A turbine's governor reads the shaft's speed with an inductive pick-up, and this part gives it something to count. It turns with a steel coupling half, on a land 186.08 in diameter and 8 long. The land runs from the coupling's end face to a shoulder of 194, with a root radius of 0.8. The M12 pick-up looks along the shaft at that end face from 1 mm away, its axis 109 from the shaft's, and wants teeth and gaps about as wide as itself. We need 500 pulses a second at 1000 rpm. The shaft can run away to 1800 rpm, and the air is damp. 40 a year.

500 pulses a second at 1000 rpm make 30 teeth. On the pick-up's circle of 218 the pitch is 22.8, so slots 11 wide leave teeth of 11.8. The slots run from the rim, 232 across, down to a radius of 103. The pick-up's face covers 103 to 115, so it sees either steel or gap.

The ring is S235, because the pick-up needs magnetic steel. It is laser-cut with its slots, then faced on both sides and bored. The bore of 186 is 0.08 smaller than the land. That strains the ring to at most 0.08/186 × 205,000 = 88 MPa, while runaway adds about 5 MPa, so the shrink fit holds without screws that could shake loose. Warming by 36 K opens the bore by that 0.08, and a little more lets the ring drop on. A 1 mm lead-in on one side of the bore clears the root radius, so the ring sits flat on the shoulder. Bare S235 would rust in the damp air, so the ring is painted together with the coupling half once it is on.

The part in build123d (millimetres):

```python
"""Pulse ring. Shrunk on the coupling's hub"""

from build123d import *

PULSE_RING, PULSES, PULSE_SLOT = (186, 232, 8), 30, (11, 13)  # bore, outside, thickness; 500 Hz at rated speed
UP_FROM = (Align.CENTER, Align.CENTER, Align.MIN)


def outline(points, plane=Plane.XY):
    """A closed sketch through points; a third number rounds that corner, or chamfers it if it is negative."""
    with BuildSketch(plane) as sketch:
        Polygon(*[p[:2] for p in points], align=None)
        for x, y, size in (p for p in points if any(p[2:])):
            (fillet if size > 0 else chamfer)(sketch.vertices().sort_by_distance((x, y, 0))[0], abs(size))
    return sketch.sketch


def slot_pattern(count, wide, inner, outer):
    with BuildSketch() as sketch:
        with PolarLocations((inner + outer) / 2, count):
            Rectangle(outer - inner, wide)
    return sketch.sketch


def turned(*points, mode=Mode.ADD):
    """Revolves a half section of (radius, z) points about Z."""
    revolve(outline(points, Plane.XZ), Axis.Z, mode=mode)


def rounds(places, d, start, end, plane=Plane.XY, mode=Mode.ADD):
    """Cylinders at places on a plane, from start to end along its normal."""
    with Locations(*[plane.location * Pos(x, y, min(start, end)) for x, y in places]):
        Cylinder(d / 2, abs(end - start), align=UP_FROM, mode=mode)


def seat(places, d, mouth, floor, lead=1, corner=0):
    """Bores along Z from their mouth to their floor, with a lead-in."""
    inward = lead if floor > mouth else -lead
    with BuildPart(mode=Mode.PRIVATE) as bore:
        turned((0, mouth), (d / 2 + lead, mouth), (d / 2, mouth + inward), (d / 2, floor, corner), (0, floor))
    with Locations(*places):
        add(bore.part, mode=Mode.SUBTRACT)


CENTRE = [(0, 0)]

bore, outside, thick = PULSE_RING
with BuildPart() as ring:
    rounds(CENTRE, outside, 0, thick)
    seat(CENTRE, bore, thick, 0)
    extrude(slot_pattern(PULSES, PULSE_SLOT[0], outside / 2 - PULSE_SLOT[1], outside / 2 + 1), thick, mode=Mode.SUBTRACT)

result = ring.part
```
